Something must hold a plastic cylinder cap in place in a small air gripper. Take the cap's top face as z 0 and the cylinder's axis as centre; sizes in mm.

- The cap is 17 across at its top. Air and a spring press it outward with 189 N, and the piston lands on it, for millions of cycles.
- An O-ring, 5 x 1.5, lies in an open groove in the cap round the rod, and needs a back.
- The rod is 4.97 and may lean slightly. It carries a 10.6 spool, whose underside comes down to z 1.25.
- The seat is flush with the cap: a round pocket of 17.2 crossed by a slot 6.2 wide with round ends, which has M3 threads 11.5 to each side.
- The M3 heads are 5.5 across, and a straight key must reach them past the spool.
- Dry air, 5 to 60 °C; 10,000 a year.

The spool leaves 1.25 mm of height, so this has to be thin and strong: 1.0 mm strip of 301 spring-hard stainless, which leaves 0.25 mm under the spool. A flat shape at 10,000 a year suits stamping, with the holes pierced at one station and the outline blanked at the next. That leaves burrs on both faces, and the plate can go in either way up, so a burr at the middle hole could cut the O-ring. So the plates are tumbled until their edges are rounded by about 0.1 mm, as the model has them.

A 16.8 mm disc covers the cap's top almost to its edge. Two ears, 5.9 mm wide, carry the screws at 11.5 mm, where the heads lie well outside the spool and a straight key reaches them. Corners of 0.6 mm radius join ears and disc, where the bending is passed on. I estimate 350 MPa in the plate at 189 N, and 570 MPa at the ears when the piston lands, to be confirmed by a fatigue test.

On a 17 mm disc, which would cover the cap's whole top, these radii would clear the sharp corners between the seat's pocket and slot by only 0.03 mm, so a plate or seat slightly off size would jam. The 16.8 mm disc gives the corners 0.09 mm and leaves only the outer 0.1 mm of the cap's top bare.

The middle hole is 5.6 mm. That leaves 0.3 mm round the rod, so a leaning rod doesn't touch, and still backs the O-ring. The screw holes are 3.4 mm.

The model, in FreeCAD:

```python
"""Cap plate."""

import math

import FreeCAD as App
import Part
from FreeCAD import Vector

ENTRY_D = 17.2  # the seat's round pocket
PLATE_T = 1.0
PLATE_D = ENTRY_D - 0.4  # keeps the ears' radii clear of the seat's sharp corners
PLATE_HOLE = 5.6
SCREW_PITCH, RECESS_W = 23.0, 6.2
EAR_W, EAR_HOLE, EAR_R = RECESS_W - 0.3, 3.4, 0.6
EDGE_R = 0.1  # from tumbling, so that no burr cuts the O-ring


def plate_outline():
    r, h, x_ear = PLATE_D / 2, EAR_W / 2, SCREW_PITCH / 2

    # centre of the radius between disc and ear, and its ends and middle
    cy = h + EAR_R
    cx = math.sqrt((r + EAR_R) ** 2 - cy**2)
    centre = Vector(cx, cy, 0)
    on_disc = centre * (r / (r + EAR_R))
    on_ear = Vector(cx, h, 0)
    to_middle = (on_disc - centre) + (on_ear - centre)
    middle = centre + to_middle * (EAR_R / to_middle.Length)

    def below(p):
        return Vector(p.x, -p.y, 0)

    # top of the disc and the right ear, clockwise
    half = [
        Part.Arc(Vector(-on_disc.x, on_disc.y, 0), Vector(0, r, 0), on_disc).toShape(),
        Part.Arc(on_disc, middle, on_ear).toShape(),
        Part.LineSegment(on_ear, Vector(x_ear, h, 0)).toShape(),
        Part.Arc(Vector(x_ear, h, 0), Vector(x_ear + h, 0, 0), Vector(x_ear, -h, 0)).toShape(),
        Part.LineSegment(Vector(x_ear, -h, 0), below(on_ear)).toShape(),
        Part.Arc(below(on_ear), below(middle), below(on_disc)).toShape(),
    ]
    other_half = [e.rotated(Vector(0, 0, 0), Vector(0, 0, 1), 180) for e in half]
    return Part.Face(Part.Wire(half + other_half))


plate = plate_outline().extrude(Vector(0, 0, PLATE_T))
if plate.Volume < 0:
    plate.reverse()
plate = plate.cut(Part.makeCylinder(PLATE_HOLE / 2, PLATE_T + 2, Vector(0, 0, -1)))
for x in (-SCREW_PITCH / 2, SCREW_PITCH / 2):
    plate = plate.cut(Part.makeCylinder(EAR_HOLE / 2, PLATE_T + 2, Vector(x, 0, -1)))

# all edges of the top and bottom faces
rims = [e for e in plate.Edges if abs(e.CenterOfMass.z - PLATE_T / 2) > 0.4 * PLATE_T]
plate = plate.makeFillet(EDGE_R, rims)

result = plate
Part.show(result)
```
